A gear wheel in a model servo has to turn round a fixed plastic bridge that stands in its middle. z in mm from the base; every gear named is greased.

- Bridge, on the wheel's axis: 7.8 across up to z 27.5, then a stem 4.2 across up to z 29.8.
- Driver: 11-tooth pinion, module 0.3, 20 degrees, shift +0.45, teeth z 26.0 to 28.05, at 9.02 centres (0.02 over standard, ±0.06). The wheel below it ends at z 26.0.
- On the driver's axis, from z 28.1 up, another pinion 6.9 across.
- Driven pinion, on this axis: steel, 10 teeth, module 0.4, shift +0.4. Its teeth are turned to 4.3 across from z 29.85 to a shoulder at z 31.9.
- Another wheel passes above at z 33.0. Case walls: 8.0 to each side.
- 0.11 N·m at stall, both ways; 560 rpm.
- 50,000 a year.

The driver's teeth lie beside the bridge and the driven pinion sits above it, so the wheel becomes a hat. Its toothed brim runs from z 26.3 to 27.8, 0.3 above the wheel below and 0.3 under the next pinion.

The crown is 8.4 inside, 0.3 clear of the bridge all round. Outside it is 9.9, which leaves 0.6 to the 6.9 pinion beside it. The roof, 2.0 thick, has a bore in the form of the pinion's turned-down teeth, 0.04 tight on their tips, so the torque goes through form.

With 60 teeth in the mesh the brim has 49, shifted -0.45 and thinned by 0.03. The tooth force is 0.11 / 0.00735 = 15 N, or about 130 MPa at the root. That is too much for acetal and fair for brass. Brass also turns fast, and this shape is mostly turning: the hat is made in one holding, then broached and hobbed.

The model, in CadQuery:

```python
"""Second wheel. A hat that covers the bridge, so that its teeth lie just above the first wheel."""

import math
import cadquery as cq

SECOND_WHEEL = (0.3, 49, -0.45)
SECOND_PINION = (0.4, 10, 0.4)
PRESSURE_ANGLE = 20
BACKLASH = {SECOND_WHEEL: 0.03}
PRESS = 0.04
SECOND_Z, SECOND_FACE, SECOND_STUB_D = 26.3, 1.5, 4.3
HAT_D, HAT_BORE, HAT_ROOF_Z, HAT_TOP = 9.9, 8.4, 29.9, 31.9


def slope(degrees):
    return math.tan(math.radians(degrees))


def tip_d(gear):
    module, teeth, shift = gear
    return module * (teeth + 2 + 2 * shift)


def root_d(gear):
    return tip_d(gear) - 4.5 * gear[0]


def level(z):
    return cq.Workplane("XY", origin=(0, 0, z))


def thinning(gear):
    return BACKLASH.get(gear, 0)


def teeth_outline(gear, z):
    """Involute teeth, one of them on +x."""
    module, teeth, shift = gear
    tip, root, base = tip_d(gear) / 2, root_d(gear) / 2, module * teeth / 2 * math.cos(math.radians(PRESSURE_ANGLE))
    roll = lambda r: math.sqrt((r / base) ** 2 - 1) - math.acos(base / r) if r > base else 0
    thick = module * (math.pi / 2 + 2 * shift * slope(PRESSURE_ANGLE)) - thinning(gear)
    half = lambda r: thick / (module * teeth) + roll(module * teeth / 2) - roll(r)
    spot = lambda r, a: (r * math.cos(a), r * math.sin(a))
    foot = root + 0.2 * module  # below it the root is rounded
    start, pitch = max(foot, base), 2 * math.pi / teeth
    radii = [start + (tip - start) * (k / 4) ** 1.5 for k in range(5)]
    outline = level(z).moveTo(*spot(foot, -half(foot)))
    for mid in (k * pitch for k in range(teeth)):
        if start > foot:
            outline = outline.lineTo(*spot(start, mid - half(start)))
        outline = (
            outline.spline([spot(r, mid - half(r)) for r in radii[1:]], includeCurrent=True)
            .threePointArc(spot(tip, mid), spot(tip, mid + half(tip)))
            .spline([spot(r, mid + half(r)) for r in radii[-2::-1]], includeCurrent=True)
        )
        if start > foot:
            outline = outline.lineTo(*spot(foot, mid + half(foot)))
        outline = outline.threePointArc(spot(root, mid + pitch / 2), spot(foot, mid + pitch - half(foot)))
    return outline.close()


def stub_minor_d(pinion):
    return round(root_d(pinion) + 0.7 * pinion[0], 1)


def stub_bore(pinion, stub_d, z, height, press=PRESS):
    """A wheel's bore: the form of its pinion's turned-down teeth, tight on their tips."""
    return (
        teeth_outline(pinion, z).extrude(height)
        .intersect(level(z).circle((stub_d - press) / 2).extrude(height))
        .union(level(z).circle(stub_minor_d(pinion) / 2).extrude(height))
    )


hat = (
    teeth_outline(SECOND_WHEEL, SECOND_Z).extrude(SECOND_FACE)
    .union(level(SECOND_Z).circle(HAT_D / 2).extrude(HAT_TOP - SECOND_Z))
    .cut(level(SECOND_Z).circle(HAT_BORE / 2).extrude(HAT_ROOF_Z - SECOND_Z))
    .cut(stub_bore(SECOND_PINION, SECOND_STUB_D, SECOND_Z, HAT_TOP - SECOND_Z))
)

result = hat
```
